Inside the nose of an optical module, this part catches a 16-fibre MPO plug and lines it up with the module's own ferrule. Distances run inward from the nose face, about the port's axis.

The plug's nose needs a way 5.1 high. Its key needs a way 1.5 wide on the heat-sink side, 1.3 to the right of the middle as seen from outside with that side up; a centred key must not enter. Its ridges, 9.54 across over a neck of 8.44, must be caught at 2.2 and let go once its outer sleeve (12.4x7.7) is drawn back.

The module's ferrule, 6.4x2.5, has its face at 10.5 and a collar 7x3 that starts at 16.5, pushed forward by a soft clip. The case offers a mouth 12.8x7.9 and a slot 12.8x9.2 from 11 to 12.6, which takes any pull on the cable. From 4.2 to 11 the case's own walls, 9.8 apart, guide the plug sideways; on each side they leave a gap 3.3 high, about the axis, for the catch. A conductive gasket with an 8.4x4.6 opening fits round the part behind that slot. We build 100,000 a year, for 70 °C.

The catch has to bend at every plugging, so the part is moulded in unfilled PA6 V0, which bears more strain than a glass-filled grade.

Two hooks, 0.8 thick, stand 8.5 apart at their barbs. The ridges spread each by (9.54 − 8.5)/2 = 0.52. Over the 8.65 from barb to root radius that is 3·0.8·0.52/(2·8.65²) = 0.8% of strain. Their backs slope at 45°, centred on 2.2, so the plug comes free once its sleeve no longer locks them. Radii of 0.5 ease the roots.

Two guides narrow from 5.2 to 5.1 behind a funnel and steer the plug's nose. The keyway cuts right through one of them, off the middle, and a centred key strikes the solid part.

A flange of 12.7x9.1x1.5 sits in the case's slot. Behind it an 8.4x4.6 body carries the gasket and holds the ferrule in a 6.55x2.65 window; its end at 16.5 stops the collar.

CAD program (FreeCAD, mm):

```python
"""MPO receptacle.

x runs inward from the nose face, y and z start at the port's axis, and the heat-sink side is at -z."""

import math
import FreeCAD as App
import Part
from FreeCAD import Vector

PLAY = 0.1
PORT, GUIDE_GAP, FUNNEL = (12.8, 7.9), 5.1, (1.3, 0.75)
KEYWAY_W, KEY_Y = 1.5, 1.3  # MPO-16 (TIA-604-18) is keyed beside the middle, which shuts out 12- and 24-fibre plugs
FACE_X, HOOK_GAP, ARM_GAP, HOOK_T, HOOK_H = 10.5, 8.5, 9.7, 0.8, 2.9
HOOK_X, HOOK_R = FACE_X - 8.3, 0.5  # the middle of the hooks' 45 degree backs, and the radius at their roots
FERRULE = (6, 6.4, 2.5)
FLANGE_X, FLANGE_H, GUIDE_X, GUIDE_W, SLEEVE = (FACE_X + 0.5, FACE_X + 2), 9.1, FACE_X - 6.3, 6.6, (8.4, 4.6)


def polygon(points):
    """A closed wire through the points."""
    return Part.makePolygon(points + [points[0]])


def prism(points, direction):
    """Extrudes the polygon through the points."""
    return Part.Face(polygon(points)).extrude(direction)


def drafted_oblong(x0, x1, width, height, taper, r):
    """A rounded rectangle from x0 to x1, extruded both ways from the parting at z = 0."""
    h, y = height / 2, width / 2
    d = h * math.tan(math.radians(taper))

    along = [(x0 + d, -h), (x0, 0), (x0 + d, h), (x1 - d, h), (x1, 0), (x1 - d, -h)]
    across = [(-y + d, -h), (-y, 0), (-y + d, h), (y - d, h), (y, 0), (y - d, -h)]
    body = prism([Vector(u, r - y, v) for u, v in along], Vector(0, width - 2 * r, 0))
    parts = [prism([Vector(x0 + r, u, v) for u, v in across], Vector(x1 - x0 - 2 * r, 0, 0))]

    # the corners' radius shrinks with the draft
    profile = [(0, -h), (r - d, -h), (r, 0), (r - d, h), (0, h)]
    corner = Part.Face(polygon([Vector(u, 0, v) for u, v in profile]))
    corner = corner.revolve(Vector(0, 0, 0), Vector(0, 0, 1), 90)
    centres = [(x1 - r, y - r), (x0 + r, y - r), (x0 + r, r - y), (x1 - r, r - y)]
    for i, (cx, cy) in enumerate(centres):
        turned = corner.rotated(Vector(0, 0, 0), Vector(0, 0, 1), 90 * i)
        parts.append(turned.translated(Vector(cx, cy, 0)))
    return body.multiFuse(parts).removeSplitter()


def receptacle_cores():
    """The way for the plug's nose, with its offset keyway and their funnels, and the ferrule's window."""
    def funnel(half):
        mouth, throat = half + FUNNEL[1], half + PLAY / 2
        side = [(-4, mouth + PLAY), (GUIDE_X, mouth), (GUIDE_X + FUNNEL[0], throat), (FLANGE_X[0], half)]
        other = [(u, -v) for u, v in reversed(side)]
        return side + other

    reach = GUIDE_W / 2 + PLAY
    way = prism([Vector(u, -reach, v) for u, v in funnel(GUIDE_GAP / 2)], Vector(0, 2 * reach, 0))
    keyway = prism([Vector(u, KEY_Y + v, 0) for u, v in funnel(KEYWAY_W / 2)], Vector(0, 0, -PORT[1] / 2))
    way = way.fuse(keyway)

    def rectangle(x, width, height):
        y, z = width / 2, height / 2
        return polygon([Vector(x, -y, -z), Vector(x, y, -z), Vector(x, y, z), Vector(x, -y, z)])

    width, height = FERRULE[1] + 1.5 * PLAY, FERRULE[2] + 1.5 * PLAY
    growth = 2 * 12 * math.tan(math.radians(0.5))
    window = Part.makeLoft([
        rectangle(FLANGE_X[0], width, height),
        rectangle(FLANGE_X[0] + 12, width + growth, height + growth),
    ], True)
    return way, window


def make_receptacle():
    inner, outer, barb = ARM_GAP / 2, ARM_GAP / 2 + HOOK_T, (ARM_GAP - HOOK_GAP) / 2
    tip, crest, root = HOOK_X - 1.8, HOOK_X - barb / 2, FLANGE_X[0] + 0.05
    foot = HOOK_R + PLAY / 2

    flange = drafted_oblong(*FLANGE_X, PORT[0] - PLAY, FLANGE_H, 0.5, r=0.2)
    sleeve = drafted_oblong(FLANGE_X[0] + 0.5, FACE_X + FERRULE[0], SLEEVE[0], SLEEVE[1], 0.5, r=0.3)
    guide = drafted_oblong(GUIDE_X, FLANGE_X[0] + 0.5, GUIDE_W, PORT[1] - PLAY, 0.5, r=0.3)
    receptacle = flange.fuse(sleeve).fuse(guide)
    for core in receptacle_cores():
        receptacle = receptacle.cut(core)

    # the plug's sleeve locks the hooks; once it is drawn back, their sloped backs let the plug go
    outline = [
        (root + 0.5, inner - foot), (root + 0.5, outer + foot), (root, outer + foot), (root, outer),
        (tip, outer), (tip, inner + 0.1), (crest - 0.3, inner - barb), (crest, inner - barb),
        (crest + barb, inner), (root, inner), (root, inner - foot),
    ]
    hook = prism([Vector(x, y, -HOOK_H / 2) for x, y in outline], Vector(0, 0, HOOK_H))
    roots = [Vector(root, inner, 0), Vector(root, outer, 0)]
    edges = [e for e in hook.Edges if any((e.CenterOfMass - p).Length < 1e-4 for p in roots)]
    hook = hook.makeFillet(HOOK_R, edges)
    other_hook = hook.mirror(Vector(0, 0, 0), Vector(0, 1, 0))
    return receptacle.fuse(hook).fuse(other_hook).removeSplitter()


result = make_receptacle()
Part.show(result)
```
